Each track wheel of a 400 kg robot hangs on a swinging arm. This pin carries the arm on the side of the hull. Distances are from the hull wall's outer face.

- The wall is 10 mm thick with a 16.3 mm hole; its inner side can be reached with a spanner.
- The arm's boss is 70 mm long, with two bushes reamed to 25 H8. They lie 4 to 24 mm from each end, with a wiper seal outside each.
- A 1.5 mm thrust washer, 26 × 44 mm, goes at each end of the boss, with 0.3 mm of end float.
- Outside them, a heavy steel washer, 17 × 40 mm and 6 mm thick, and an M16 nut 14.8 mm high keep the arm on.
- The boss must start 9 mm from the wall.
- The wheel's middle is 127 mm out. A kerb blow puts 5.9 kN on it, across the pin.
- The arm swings 20 degrees in mud and water, and must be greased between its bushes from outside.
- 1,440 a year.

Bending at the root sets the material. The blow acts 119.5 mm from the flange's face: 5,900 × 119.5 = 705 N m. On a 24.9 mm journal that is 705,000 / 1,516 = 465 MPa. S355 would yield, so the pin is turned from 42CrMo4 bar, sold quenched and tempered with 650 MPa yield.

A sharp corner between journal and flange, just where the 465 MPa acts, would start a crack under repeated blows, so the two meet in a 1 mm radius. The inner thrust washer has only 0.53 mm of room round the journal and would ride up on that radius. Its designer is therefore asked for a 1 mm chamfer in its bore, on the flange's side.

A 60 mm flange, 7.5 mm thick, spreads the moment on the wall and sets the boss at 9 mm with its washer. An M16 stud, 27 mm long, passes through the wall to a nut. A second M16 thread outside, 23 mm long, takes the heavy washer and the nut that hold the arm; they are tightened on a shoulder at 80.8 mm, which leaves the 0.3 mm of float.

Hard chrome resists grit and rust, and brings the journal to 24.94 mm. The threads are masked. Grease enters an M6 thread in the outer end, runs down a 5 mm hole and leaves through a 3 mm cross hole at 53 mm, between the bushes. The drilling stops well short of the loaded root.

The part in build123d (millimetres):

```python
"""Pivot pin."""

from build123d import *

BOSS_L = 70
BUSH = (25, 32, 20)
PIVOT_SEAL_W = 4
PIVOT_WASHER = (26, 44, 1.5)
PIVOT_D, PIVOT_FLOAT = 24.9, 0.3  # plated, the journal is 24.94, with 0.06 to 0.09 of play in bushes that are reamed to 25 H8 in line after pressing
PIVOT_FLANGE = (60, 7.5)
PIVOT_STUD = (16, 27)
PIVOT_BLEND = 1  # between journal and flange; the inner thrust washer needs a chamfer of 1 in its bore to clear it
UP = (Align.CENTER, Align.CENTER, Align.MIN)


def half_section(*points):
    """Half the section of a round piece, from (diameter, z) corners; a third number chamfers that corner."""
    flat, outline = [Vector(p[0] / 2, p[1]) for p in points], []
    for k, p in enumerate(points):
        here, neighbours = flat[k], (flat[k - 1], flat[(k + 1) % len(flat)])
        outline += [here + (q - here).normalized() * p[2] for q in neighbours] if len(p) > 2 else [here]
    return Plane.XZ * Face(Wire.make_polygon(outline))


def radial(r, angle, z):
    """A place on a round face, with z pointing outward."""
    return Location((0, 0, z), angle) * Plane.YZ.offset(r).location


BOSS_Z = PIVOT_FLANGE[1] + PIVOT_WASHER[2]
PIVOT_SHOULDER = BOSS_Z + BOSS_L + PIVOT_WASHER[2] + PIVOT_FLOAT
PIVOT_END, GREASE_Z = PIVOT_SHOULDER + 23, BOSS_Z + BOSS_L - PIVOT_SEAL_W - BUSH[2] - 2

(flange, t), (stud, length) = PIVOT_FLANGE, PIVOT_STUD
with BuildPart() as part:
    revolve(half_section((0, -length), (stud, -length, 1.3), (stud, 0), (flange, 0), (flange, t, 1), (PIVOT_D, t), (PIVOT_D, PIVOT_SHOULDER - 1.5), (PIVOT_D - 1.2, PIVOT_SHOULDER),
                         (stud, PIVOT_SHOULDER), (stud, PIVOT_END, 1.3), (0, PIVOT_END)), Axis.Z)
    root = part.edges().filter_by(GeomType.CIRCLE).filter_by_position(Axis.Z, t - 0.1, t + 0.1)
    fillet(root.sort_by(SortBy.RADIUS)[0], PIVOT_BLEND)
    with Locations((0, 0, PIVOT_END)):  # grease enters between the bushes, and leaves past the seals
        Hole(6 / 2, 7)
        Hole(5 / 2, PIVOT_END - GREASE_Z + 2)
    with Locations(radial(0, 0, GREASE_Z)):
        Cylinder(3 / 2, PIVOT_D, align=UP, mode=Mode.SUBTRACT)

result = part.part
```
